Background: a round litter robot watches for stair edges while it backs up. Each rear sensor needs a mount under the base plate that aims it outward and down.

Datum: the plate's underside, 44 mm above the floor; radii are from the robot's centre.
- Sensor window: radius 195, 11 mm below the plate, looking radially outward at 55° from plumb.
- Sensor: case 18 × 10 × 8 mm deep, with ears 28 × 6 mm at its back and two 2.2 mm tapping screws at 23 mm pitch.
- Plate: an M4 thread at radius 175, and an 8 mm wide slot from radius 184 out to the rim at 203. The sensor's lead goes up through the slot.
- The aim must be right without adjustment.
- Damp floors and vibration; the sensor weighs 4 g.
- 800 a year.

The aim must be right without adjustment, so the angle has to be built into the piece. The result is a small wedge, 28 wide to match the sensor's ears, with its sloping face square to the beam. From 33 above the floor, the beam lands 33 × tan 55° = 47 beyond the window.

One M4 screw would let the wedge turn. A key 7.5 wide and 3 high therefore enters the 8 mm slot. With 0.25 of play there and 0.25 at the screw, 15 apart, it holds the direction within about 2°. The key ends at radius 190, which leaves the slot's outer part for the lead.

A 4 mm tongue carries the screw. Pilot holes of 1.7, square to the slope, take the tapping screws. Slope, key and angled holes would need several set-ups if milled. Sintered PA12 gives them in one piece without a tool, and it is tough and doesn't rust.

The part in build123d (millimetres):

```python
"""Drop seat. A wedge under the base plate; z = 0 on the plate, above the sensor's window, and +y points inward."""

from build123d import *

PLATE_Z = 44
DROP_R = 195
DROP_Z = 33
DROP_TILT = 55
DROP_CASE, DROP_EARS, DROP_SCREWS = (18, 10, 8), (28, 6, 1.5), 23
DROP_SEAT_R, DROP_SEAT_T, DROP_SLOT_R, DROP_SLOT_W = 175, 4, 184, 8
CLEAR = {3: 3.4, 4: 4.5, 5: 5.5, 6: 6.6}  # ISO 273, medium
TOP = (Align.CENTER, Align.CENTER, Align.MAX)


def looking_down(tilt):
    """From a drop sensor's window to its back, with +z along its beam; tilt is measured from plumb."""
    return Rot(180 - tilt, 0, 0) * Pos(0, 0, -DROP_CASE[2])


DROP_LOOK = Pos(0, 0, DROP_Z - PLATE_Z) * looking_down(DROP_TILT)  # a sensor's back on its seat
DROP_EARS_AT = [(s * DROP_SCREWS / 2, 0) for s in (-1, 1)]


def drill(places, d):
    """Inside BuildSketch: round holes."""
    with Locations(*places):
        Circle(d / 2, mode=Mode.SUBTRACT)


screw_y, slot_y = DROP_R - DROP_SEAT_R, DROP_R - DROP_SLOT_R
with BuildPart() as part:
    Box(DROP_EARS[0], 13.5, PLATE_Z - DROP_Z, align=(Align.CENTER, Align.MIN, Align.MAX))
    split(bisect_by=Plane(DROP_LOOK), keep=Keep.BOTTOM)
    with BuildSketch():
        SlotCenterPoint((0, screw_y - 4), (0, screw_y), 12)
        drill([(0, screw_y)], CLEAR[4])
    extrude(amount=-DROP_SEAT_T)
    with BuildSketch():  # the key
        with Locations((0, slot_y - 0.3)):
            RectangleRounded(DROP_SLOT_W - 0.5, 6, 2, align=(Align.CENTER, Align.MAX))
    extrude(amount=3)
    chamfer(part.edges().group_by(Axis.Z)[-1], 0.5)
    with Locations(*[DROP_LOOK * Pos(*at) for at in DROP_EARS_AT]):
        Cylinder(0.85, 6, align=TOP, mode=Mode.SUBTRACT)

result = part.part
```
